The output gear of a roller drive in a robot vacuum cleaner must turn a brush roller that the owner can pull out by hand. Measure z along its axis from the gear case's mounting face, away from the roller.

A ball bearing, 12 × 18 × 4, sits from z −2.2 to 1.8. A bore of 4.05 mm in the cover, z 12.8 to 14.8, takes the far end. The driver has 26 teeth, module 0.6, 20 degrees, no shift, at 18.6 mm centres, z 2.9 to 7.6; the ratio is 36:26. Above z 7.6 its larger wheel comes within 3.2 mm of our axis. The case leaves a radius of 12 mm.

The roller ends in a 6 mm square whose tip reaches z 1.8. Over its last 1.6 mm the square tapers to 5.1 mm, since the roller goes in and out at a tilt of 8.6 degrees. It should have 0.3 mm of end play. Torque is 0.046 N m, 0.09 at the peak, at 1,350 rpm. Yearly need: 100,000.

I put the socket inside the bearing, so the roller's square is driven right where the gear is supported. The hub is 12.08 mm across and pressed into the bearing; a shoulder stops it at z 1.8.

The socket is 6.3 mm wide at its mouth, 0.15 mm clear on each side, which together with the square's tapered tip lets the roller go in at its tilt. In its floor a 3.4 mm stud ends at z 2.1, and the square's tip runs against it after 0.3 mm. A dimple in the stud clears the scar on the tip.

The 36 teeth run from z 2.3 to 7.2. At the peak they carry 0.09 N m / 10.8 mm = 8.3 N, about 9 MPa on 4.3 mm of shared face, which is easy for moulded acetal. Beyond them only a slim journal, 4 mm tapering to 3.85, passes the idler's large wheel. The gear is cored to a 2 mm web so that it shrinks evenly.

The part in CadQuery (millimetres):

```python
"""Roller gear 2. The output wheel, with the square socket that takes the roller."""

import math
import cadquery as cq

DRAFT = 0.7
WALL = 1.8
SCAR_ROOM = 0.7  # left before the scar of a gate
ROLLER_WHEEL_2 = (0.6, 36, 0)
BACKLASH = 0.07  # off each tooth
CASE_H = 12.8  # depth of the gear case, where its cover lies
SQUARE = 6
SQUARE_IN = 4
ROLLER_PLAY = 0.3


def polar(r, angle):
    return r * math.cos(math.radians(angle)), r * math.sin(math.radians(angle))


def revolved(*profile):
    """The profile (r, z) turned about z."""
    return cq.Workplane("XZ").polyline(profile).close().revolve(360, (0, 0), (0, 1))


def post(d, root, tip, draft=DRAFT):
    """A round boss or dimple, d across at its tip and wider by the draft at its root."""
    root_r = d / 2 + abs(tip - root) * math.tan(math.radians(draft))
    return revolved((0, root), (root_r, root), (d / 2, tip), (0, tip))


def teeth(gear, z0, z1):
    """Involute teeth of 20 degrees, with a gap on the x axis."""
    m, count, shift = gear
    r, pressure = m * count / 2, math.radians(20)
    base, tip, root = r * math.cos(pressure), r + m * (1 + shift), r - m * (1.25 - shift)
    thick = m * (math.pi / 2 + 2 * shift * math.tan(pressure)) - BACKLASH

    def involute(a):
        return math.tan(a) - a

    def half(at):
        return math.degrees(thick / 2 / r + involute(pressure) - involute(math.acos(min(base / at, 1))))

    flank = [root, (max(root, base) + tip) / 2, tip]
    step = 360 / count
    outline = cq.Workplane("XY", origin=(0, 0, z0))
    for k in range(count):
        middle = step * (k + 0.5)
        up = [polar(a, middle - half(a)) for a in flank]
        down = [polar(a, middle + half(a)) for a in flank[::-1]]
        outline = outline.lineTo(*up[0]) if k else outline.moveTo(*up[0])
        outline = outline.threePointArc(up[1], up[2]).lineTo(*down[0]).threePointArc(down[1], down[2])
    return outline.close().extrude(z1 - z0)


def web(gear, hub_r, face, floor):
    """The core of a moulded wheel between its hub and its rim."""
    rim, lean = gear[0] * (gear[1] / 2 - 1.25 + gear[2]) - 1.7, 0.15
    return revolved((hub_r, face), (rim, face), (rim - lean, floor), (hub_r + lean, floor))


socket, tip = SQUARE / 2 + 0.15, SQUARE_IN - 2.2

hub = revolved((0, -2.2), (5.7, -2.2), (6.04, -1.9), (6.04, WALL), (6.9, WALL), (6.9, 2.3), (0, 2.3))
square_socket = (
    cq.Workplane("XY", origin=(0, 0, -2.2))
    .rect(2 * socket, 2 * socket)
    .extrude(4.4 + 2.2, taper=DRAFT)
)

result = (
    teeth(ROLLER_WHEEL_2, 2.3, 7.2)
    .union(hub)
    .union(post(3.85, 7.2, CASE_H + WALL, draft=0.5))
    .cut(square_socket)
    # the square's tip runs against it, which limits the roller's end play
    .union(post(3.4, 4.4, tip + ROLLER_PLAY, draft=2))
    # a dimple for the square's gate
    .cut(post(1.9, tip + ROLLER_PLAY, tip + SCAR_ROOM, draft=10))
    .cut(web(ROLLER_WHEEL_2, 5.6, 7.2, 4.3))
)
```
